Each arm of a toy quadcopter swings from plumb to level, lifted by its own rotor. This part joins the arm's boom to its hinge pin. Sizes are from the pin's axis, with the arm level.
- Pin: steel, 1.5 × 8 mm, knurled to 1.6 over the middle 5 mm. It turns with this part.
- Boom: 2.5 mm square tube, starting 3.2 from the pin and pointing straight out.
- Frame slot: 5.3 mm wide.
- Upper stop: a level face 2.5 above the pin, reaching 6.8 out, with a notch 3 mm wide for the leads that ends 2 out. The arm must be level on it.
- Lower stop: an upright face 2.5 inward of the pin, from 0.85 above to 5 below it, with a gap 3 mm wide in its middle for the leads. The arm must be plumb on it.
- Full thrust: 0.25 N at 43.5 mm.
- Two 0.5 mm leads come along the boom's underside and pass up behind the hinge. They flex through 90° and are laid in from the side with plugs fitted.
- Make 400,000 a year, for dry indoor use.

Two stop faces lie 2.5 mm from the pin, so a block 5 mm square gives both end positions with its own flats. The knuckle round the pin has a radius of only 2.2 mm and turns clear of both faces. At full thrust the upper stop sees 0.25 × 43.5 / 6.8 = 1.6 N, so knocks matter more than flying loads. I injection mould it in PA6, which is tough enough to take the knurled pin in a 1.49 mm bore.

The boom is glued into a socket 2.62 mm square and 5.4 mm deep, with walls of 1.2 mm.

The leads run round the back of the knuckle in an open groove 1.4 mm wide, close to the axis, so they need little slack: about 1.9 × π/2 = 3 mm between plumb and level. The bend itself is tight. On the groove's floor they take the whole 90° at a radius of about 1.9 mm, under four times their own thickness, so they must be finely stranded, and their life in flexing is still to be tested. Two ribs 1.0 mm apart under the outer end hold both leads side by side. With the arm plumb, the ribs lie below the frame's stop face.

The model, in OpenSCAD:

```openscad
// Arm root. Knuckle of an arm, along x from its pin. The round turns clear of both stop faces, and only the block's flats meet them

$fn = 96;

PIN_D = 1.5;
PIN_GRIP = 0.01;
ROOT_W = 5;
BOOM_W = 2.5;
GLUE_GAP = 0.12;
BOOM_START = 3.2;
ARM_ROOT_L = 8.6;
WIRE_WAY_W = 1.4;
WIRE_SADDLE_R = 1.6;
CLIP_L = 2.2;
CLIP_T = 0.8;
CLIP_GAP = 1.0;
KNUCKLE_R = 2.2;
CHAMFER = 0.3;

half = ROOT_W / 2;
pin_r = (PIN_D - PIN_GRIP) / 2;
boom_hole = BOOM_W + GLUE_GAP;
eps = 0.01;

module knuckle() {
    rotate([90, 0, 0])
        linear_extrude(ROOT_W, center = true)
            difference() {
                union() {
                    circle(KNUCKLE_R);
                    polygon([
                        [0, -KNUCKLE_R], [BOOM_START, -half], [ARM_ROOT_L, -half],
                        [ARM_ROOT_L, half], [BOOM_START, half], [0, KNUCKLE_R]
                    ]);
                }
                circle(pin_r);
            }
}

module boom_socket() {
    translate([BOOM_START, -boom_hole / 2, -boom_hole / 2])
        cube([ARM_ROOT_L, boom_hole, boom_hole]);
    // chamfered mouth
    translate([ARM_ROOT_L - CHAMFER, 0, 0])
        rotate([90, 0, 90])
            linear_extrude(CHAMFER + eps, scale = (boom_hole + 2 * (CHAMFER + eps)) / boom_hole)
                square(boom_hole, center = true);
}

module pin_chamfer() {
    translate([0, half - CHAMFER - eps, 0])
        rotate([-90, 0, 0])
            cylinder(h = CHAMFER + 2 * eps, r1 = pin_r - eps, r2 = pin_r + CHAMFER + eps);
}

// the leads run round the back of the knuckle in an open groove
module wire_way() {
    rotate([90, 0, 0])
        linear_extrude(WIRE_WAY_W, center = true)
            difference() {
                polygon([
                    [BOOM_START, -half], [0, -WIRE_SADDLE_R], [0, WIRE_SADDLE_R],
                    [BOOM_START, half], [-half, half], [-half, -half]
                ]);
                circle(WIRE_SADDLE_R + 0.05);
            }
}

// and wedge between two ribs
module clip_ribs() {
    for (side = [-1, 1])
        translate([ARM_ROOT_L - CLIP_L, side * (CLIP_GAP + CLIP_T) / 2 - CLIP_T / 2, -half - CLIP_GAP])
            cube([CLIP_L, CLIP_T, CLIP_GAP + eps]);
}

union() {
    difference() {
        knuckle();
        boom_socket();
        pin_chamfer();
        wire_way();
    }
    clip_ribs();
}
```
